- Keeps rain and ice off the brake and encoder at the tail of a wheel motor.
- Datum: motor axis, z from the reducer's face.
- It fits over the motor's end cap: 84 mm diameter, z = 62 to 69, with three radial M3 threads at z = 65.5, 120 degrees apart, the first level with the axis, on the right as seen from the tail.
- Inside: brake 70 mm in diameter to z = 93; encoder ears 54 mm across, with screw heads to z = 98; encoder body 34 mm in diameter to z = 103.
- One 8 mm cable leaves straight up at z = 85, through a rubber sleeve for a 10 mm hole.
- Room: a sloping shell lies ahead, at about z = 108 where it is 21 mm above the axis, and z = 103 at 44 mm above. Beside one of the robot's two wheel motors a 12 mm post for the shell runs parallel to the axis, its centre 34 mm above the axis and 38.4 mm to the left as seen from the tail.
- Load: its own weight, shaken at 18 Hz. -40 °C.
- 200 a year.

The shell slopes toward the motor, so a plain cup long enough for the encoder would hit it with its upper rim. I step the cover: an 88.4 mm cup to z = 101, with its rim rounded by 3 mm, then a 42 mm nose to z = 106. Both stay at least 2 mm off the shell. The post's centre is 51.3 mm from the axis, so the cup passes it by 1.1 mm and can't grow there.

Inside, the cup ends at z = 99, 1 mm beyond the screw heads, and the nose at 104, 1 mm beyond the encoder.

The load is slight, so the wall is 2 mm, and 1.6 mm where the cup's rim is rounded. A cup with a nose and a side port would need a mould with a slide; at 200 a year I print it in PA12 from nylon powder.

The bore is 84.4 mm and overlaps the end cap by 7 mm, which gives 0.2 mm all round for a bead of sealant. Three 3.4 mm holes take the radial screws. The cable's port is a 14 mm boss, bored 10, that stands 4 mm out of the wall so that the sleeve has a longer seat.

CAD program (OpenSCAD, mm):

```openscad
// Brake cover. It keeps rain and ice off brake and encoder.

$fn = 96;
eps = 0.01;

CLEAR_3 = 3.4;
MOTOR_D = 84;
CAP_Z = 62;
CAP_T = 7;
MOTOR_PORT = [55, 10];
BRAKE_Z = CAP_Z + CAP_T;
BRAKE_L = 24;
ENCODER_Z = BRAKE_Z + BRAKE_L;
ENCODER_L = 10;
ENCODER_FLANGE = 2;

// the cover of brake and encoder
CUP_BORE = MOTOR_D + 0.4;
CUP_WALL = 2;
CUP_NOSE = 38;
CUP_BOSS = 6;
CUP_PORT_Z = 85;
CUP_SCREW_Z = CAP_Z + CAP_T / 2;
CUP_ROUND = 3;

skirt = ENCODER_Z + ENCODER_FLANGE + 4 - CAP_Z;
nose = ENCODER_L - ENCODER_FLANGE - 3;

module shell() {
    r = CUP_BORE / 2 + CUP_WALL;
    nose_r = CUP_NOSE / 2 + CUP_WALL;
    shoulder = skirt + CUP_WALL;
    translate([0, 0, CAP_Z])
        rotate_extrude($fn = 240)
            polygon(concat(
                [[0, 0], [r, 0]],
                [for (a = [0 : 5 : 90])
                    [r - CUP_ROUND + CUP_ROUND * cos(a), shoulder - CUP_ROUND + CUP_ROUND * sin(a)]],
                [[nose_r, shoulder], [nose_r, shoulder + nose], [0, shoulder + nose]]
            ));
}

module cavity() {
    translate([0, 0, CAP_Z])
        rotate_extrude($fn = 240)
            polygon([
                [0, -eps], [CUP_BORE / 2, -eps], [CUP_BORE / 2, skirt],
                [CUP_NOSE / 2, skirt], [CUP_NOSE / 2, skirt + nose], [0, skirt + nose]
            ]);
}

module port(r, extra = 0) {
    translate([0, CUP_BORE / 2 - CUP_BOSS, CUP_PORT_Z])
        rotate([-90, 0, 0])
            cylinder(r = r, h = 2 * CUP_BOSS + extra);
}

module screw_holes() {
    for (a = [0, 120, 240])
        rotate([0, 0, a])
            translate([CUP_BORE / 2 - CUP_WALL, 0, CUP_SCREW_Z])
                rotate([0, 90, 0])
                    cylinder(d = CLEAR_3, h = 2 * CUP_WALL + eps);
}

difference() {
    union() {
        shell();
        port(MOTOR_PORT[1] / 2 + CUP_WALL);
    }
    cavity();
    port(MOTOR_PORT[1] / 2, eps);
    screw_holes();
}
```
